The middle of a servo motor's body holds the wound stator and joins the front flange to the rear shield. Positions are in mm from its front end, and x, y from the axis.
- The end faces stand 190 apart. Each takes an 86 spigot, 6 long, with an O-ring.
- Steel stator stack: 82.1 across, 130 long, from 35 to 165, put in from the rear. It must stay tight with the housing at 110 °C and hold 12 Nm.
- An M5 dog-point screw keys the stack from one side, at 161. A rating plate, 70 long and 24 wide, is glued over it, from 110 to 180.
- M5 screws enter by up to 10.5: at (±45, ±29) at both ends, and at (±29, ±45) in front.
- 3 mm dowels: (0, -46.5) in front, (8, -46) at the rear.
- Four M8 mounting bolts with 16 mm washers, on a 115 circle at 45°, need 40 free behind the front end.
- Sheds the motor's heat to still air at 40 °C.
- Within 115 square; 3,000 a year.

Heat and a constant 190 mm length suit an extrusion in 6063-T6, which gives cooling grooves and corner ribs at no extra machining. Each side has four grooves, 5 and 8 deep; each corner has three ribs.

The ends are bored to 86 and the stator seat to 82. Between them a 4 mm ledge stays at 80, and the stack stops against it. The stack is 0.10 to 0.135 tight. Aluminium outgrows steel by 11.5e-6 a kelvin, so the fit lasts 0.10 / (82 × 11.5e-6) = 106 K above room temperature, to about 127 °C. Round the bore the hoop stress averages up to 0.135 / 82 × 70 GPa = 115 MPa, and it is higher under the grooves.

For the mounting bolts the corners are milled away over 47 mm, with coves of 16.5 that clear the washers. The M5 threads are 13 deep and sit in the lands beside the deeper grooves. That leaves only 1.5 mm of wall there, which I accept because in front the washers' coves come within 1.7 mm of the threads on the other side.

The part in build123d (millimetres):

```python
"""Housing."""

import functools
import math
from build123d import *

side = 100
half = side / 2
flange_t = 15
housing_l = 190
housing_at = flange_t
register_d = 86
ring_lead_in, ring_lead_in_l = 0.7, 1.8
dowel_d = 3
dowel_depth = 6
flange_dowel_place = (0, -46.5)
shield_dowel_place = (8, -46)
tie_tapping = (13, 16)
mount_circle = 115
tie_out, tie_across = 45, 29
band_w = 27
groove_w, rib_w = 4.5, 2.5
groove_depths = (5, 8)
land_edge = 33.5
corner_rib_pitch = 7
corner_rib_tips = (62.5, 61.5)  # along the diagonal: the middle rib and its neighbours
corner_rib_root = 54
edge_r = 0.6
relief_l, relief_d = 47, 16.5  # clears an ISO 7089 washer for M8
extruded_bore = 80
stop_l = 4
sheet_t = 0.5
sheets = 260
stack_l = sheets * sheet_t
stack_at = 50
stator_d = 82
lock_d = 5
lock_at = stack_at + stack_l - 4
tie_holes = [(i * a, j * b) for a, b in ((tie_out, tie_across), (tie_across, tie_out)) for i in (1, -1) for j in (1, -1)]
side_tie_holes = tie_holes[:4]


def lean(depth, angle):
    return depth * math.tan(math.radians(angle))


def blend(before, corner, after, radius):
    """Start, middle and end of the arc that rounds a corner."""
    a, b = (before - corner).normalized(), (after - corner).normalized()
    angle = math.radians(a.get_angle(b)) / 2
    return corner + a * radius / math.tan(angle), corner + (a + b).normalized() * radius * (1 / math.sin(angle) - 1), corner + b * radius / math.tan(angle)


def outline(corners, plane=Plane.XZ):
    """A face through the corners; a third number rounds that corner."""
    points = [Vector(*c[:2]) for c in corners]
    turns = [blend(points[k - 1], p, points[(k + 1) % len(points)], c[2]) if len(c) > 2 else (p,) for k, (p, c) in enumerate(zip(points, corners))]
    lines = [Edge.make_line(a[-1], b[0]) for a, b in zip(turns, turns[1:] + turns[:1]) if (a[-1] - b[0]).length > 1e-6]
    face = Face(Wire(lines + [Edge.make_three_point_arc(*t) for t in turns if len(t) == 3]))
    return plane * (face if face.normal_at().Z > 0 else -face)


def bore(path):
    """The room between a path of (r, z) and the axis."""
    return outline([(0, path[0][1]), *path, (0, path[-1][1])])


@functools.cache
def tapped(d, pitch, thread, depth):
    """A blind tapped hole from z = 0 down, with its tap drill and the drill's point."""
    core = (d - pitch) / 2
    with BuildPart() as hole:
        revolve(outline([(0, 0), (d / 2, 0), (d / 2, -thread), (core, -thread), (core, -depth), (0, -depth - lean(core, 20))]), Axis.Z)
    return hole.part


DOWN = (Align.CENTER, Align.CENTER, Align.MAX)
OVER = Rot(180, 0, 0)


@functools.cache
def dowel_hole():
    """Reamed 3 H7"""
    return tapped(dowel_d, 0.2, dowel_depth, dowel_depth + 1)


seat_from = stack_at - housing_at
LOCK = Plane(origin=(half, 0, lock_at - housing_at), z_dir=(1, 0, 0))
housing_front_bore = [(register_d / 2 + ring_lead_in, 0), (register_d / 2, ring_lead_in_l), (register_d / 2, seat_from - stop_l), (extruded_bore / 2, seat_from - stop_l)]
housing_rear_bore = [(register_d / 2 + ring_lead_in, housing_l), (register_d / 2, housing_l - ring_lead_in_l), (register_d / 2, seat_from + stack_l + 2), (stator_d / 2 + 0.6, seat_from + stack_l + 2),
                     (stator_d / 2, seat_from + stack_l), (stator_d / 2, seat_from), (extruded_bore / 2, seat_from)]


def housing_section():
    """One eighth runs from the middle of a side, past two grooves and a land, over the ribs to the diagonal."""
    def slanted(along, across, *radius):
        return ((along + across) / math.sqrt(2), (along - across) / math.sqrt(2), *radius)

    eighth = []
    for k, depth in enumerate(groove_depths):
        y = band_w / 2 + k * (groove_w + rib_w)
        eighth += [(half, y, edge_r), (half - depth, y, 2), (half - depth, y + groove_w, 2), (half, y + groove_w, edge_r)]
    outer, inner = corner_rib_pitch + rib_w / 2, corner_rib_pitch - rib_w / 2
    eighth += [(half, land_edge, edge_r), (land_edge + outer * math.sqrt(2), land_edge, 1),
               slanted(corner_rib_tips[1], outer, 1), slanted(corner_rib_tips[1], inner, 1),
               slanted(corner_rib_root, inner, 2), slanted(corner_rib_root, rib_w / 2, 2), slanted(corner_rib_tips[0], rib_w / 2, 1)]
    quarter = eighth + [(y, x, r) for x, y, r in reversed(eighth)]
    corners = quarter + [(-y, x, r) for x, y, r in quarter]
    return outline(corners + [(-x, -y, r) for x, y, r in corners], Plane.XY)


with BuildPart() as housing:
    extrude(housing_section(), housing_l, dir=(0, 0, 1))
    revolve(bore(housing_front_bore + housing_rear_bore[::-1]), Axis.Z, mode=Mode.SUBTRACT)
    # Room for the heads and washers of the M8 mounting bolts
    with BuildSketch():
        with PolarLocations((land_edge + 20) * math.sqrt(2), 4, 45, rotate=False):
            RectangleRounded(40, 40, relief_d / 2)
        with PolarLocations(mount_circle / 2, 4, 45):
            Circle(relief_d / 2)
    extrude(amount=relief_l, mode=Mode.SUBTRACT)
    with Locations(*[Pos(x, y, 0) * OVER for x, y in tie_holes], *[Pos(x, y, housing_l) for x, y in side_tie_holes]):
        add(tapped(5, 0.8, *tie_tapping), mode=Mode.SUBTRACT)
    with Locations(Pos(*flange_dowel_place, 0) * OVER, Pos(*shield_dowel_place, housing_l)):
        add(dowel_hole(), mode=Mode.SUBTRACT)
    # The stator screw lies under the rating plate
    with Locations(LOCK):
        Cylinder(lock_d / 2, half - stator_d / 2 + 1, align=DOWN, mode=Mode.SUBTRACT)

result = housing.part
```
